Each end of a suitcase's carrying handle needs a cap that anchors it to the front wall and hides the end; two to a case, 20,000 a year. Measured from the handle's middle, 2.9 mm tapping screws come through the wall at 86 and 99 mm and reach 5.2 mm beyond its face. The handle's core is a steel band 14 mm wide and 0.61 mm thick, centred 1.1 mm off the wall and ending at 95 mm, with a slot 6.1 mm wide whose outer end is at 88.9 mm; it must be free to slide about 1 mm. A soft strap 20 mm wide covers the band as far as 74 mm. With the handle pulled at 350 N, each cap takes 175 N away from the wall and about 420 N toward the other cap, and hands touch it daily.

A hollow shape with posts inside, a smooth back and a real load suits die-cast zinc, tumbled and painted dark brown.

The cap runs from 73 to 108 mm, so it just covers the strap's end, and is 24 mm wide and 9 mm high with 1.5 mm walls. The inner end is open for the strap. The back slopes down to the outer end, and its edges are rounded for the hand.

Two posts stand on the wall and take the screws in 2.5 mm holes 6.3 mm deep. The inner post passes through the band's slot; at the band it is 5.8 mm across, and 420 N over its 21 mm² shears it at 20 MPa. Above the band it widens to a collar about 8.5 mm across, which leaves 0.1 mm of play, so the band slides but can't lift off. The posts taper to leave the die.

CAD program (FreeCAD, mm):

```python
"""Handle cap."""

import math

import FreeCAD as App
import Part
from FreeCAD import Vector

CAP_FROM = 73
CAP_L = 35
CAP_W = 24
CAP_H = 9
CAP_POSTS = (86, 99)
BAND_T = 0.61
BAND_OUT = 1.1


def posts(d, places, z0, z1, draft=0):
    """Upright rounds from z0 to z1, narrowing toward z1 by the draft angle."""
    h = abs(z1 - z0)
    tip = d / 2 - h * math.tan(math.radians(draft))
    way = Vector(0, 0, 1 if z1 > z0 else -1)
    return [Part.makeCone(d / 2, tip, h, Vector(x, y, z0), way) for x, y in places]


def cap_plan(x0, x1, y, r, z):
    """Outline at height z, with its two corners at x1 rounded."""
    up = Vector(0, 0, 1)
    return Part.Wire([
        Part.makeLine(Vector(x0, -y, z), Vector(x1 - r, -y, z)),
        Part.makeCircle(r, Vector(x1 - r, r - y, z), up, 270, 360),
        Part.makeLine(Vector(x1, r - y, z), Vector(x1, y - r, z)),
        Part.makeCircle(r, Vector(x1 - r, y - r, z), up, 0, 90),
        Part.makeLine(Vector(x1 - r, y, z), Vector(x0, y, z)),
        Part.makeLine(Vector(x0, y, z), Vector(x0, -y, z)),
    ])


def faces_up(face):
    u0, u1, v0, v1 = face.ParameterRange
    return face.normalAt((u0 + u1) / 2, (v0 + v1) / 2).z > 0.5


def cap_body(inset, start):
    end = CAP_FROM + CAP_L
    h = CAP_H - inset
    d = h * math.tan(math.radians(3.5))
    x1 = end - inset
    y = CAP_W / 2 - inset
    r = 4 - inset
    body = Part.makeLoft(
        [cap_plan(start, x1, y, r, 0), cap_plan(start + d, x1 - d, y - d, r - d, h)],
        True,
        True,
    )

    # the back slopes down to the outer end
    slope = Part.makeBox(30, 2 * CAP_W, 30, Vector(end - 16, -CAP_W, CAP_H - 26))
    slope = slope.cut(
        Part.makeCylinder(
            26 - inset, 2 * CAP_W, Vector(end - 16, CAP_W, CAP_H - 26), Vector(0, -1, 0)
        )
    )
    body = body.cut(slope)

    edges = [
        edge
        for face in body.Faces
        if faces_up(face)
        for edge in face.Edges
        if edge.CenterOfMass.x > end - 4 or abs(edge.CenterOfMass.y) > 1
    ]
    return body.makeFillet(2.3 - inset, edges)


def cap_room():
    """Hollow of the cap, with the posts left standing in it."""
    room = cap_body(1.5, CAP_FROM - 3)
    for post in (
        posts(6.3, [(x, 0) for x in CAP_POSTS], CAP_H - 1, 0, 2.2)
        + posts(9, [(CAP_POSTS[0], 0)], CAP_H - 1, BAND_OUT + BAND_T / 2 + 0.1, 2.2)
    ):
        room = room.cut(post)
    return room


result = cap_body(0, CAP_FROM).cut(cap_room())
for hole in posts(2.5, [(x, 0) for x in CAP_POSTS], 0, CAP_H - 2.7, 0.5):
    result = result.cut(hole)
result = result.removeSplitter()

Part.show(result)
```
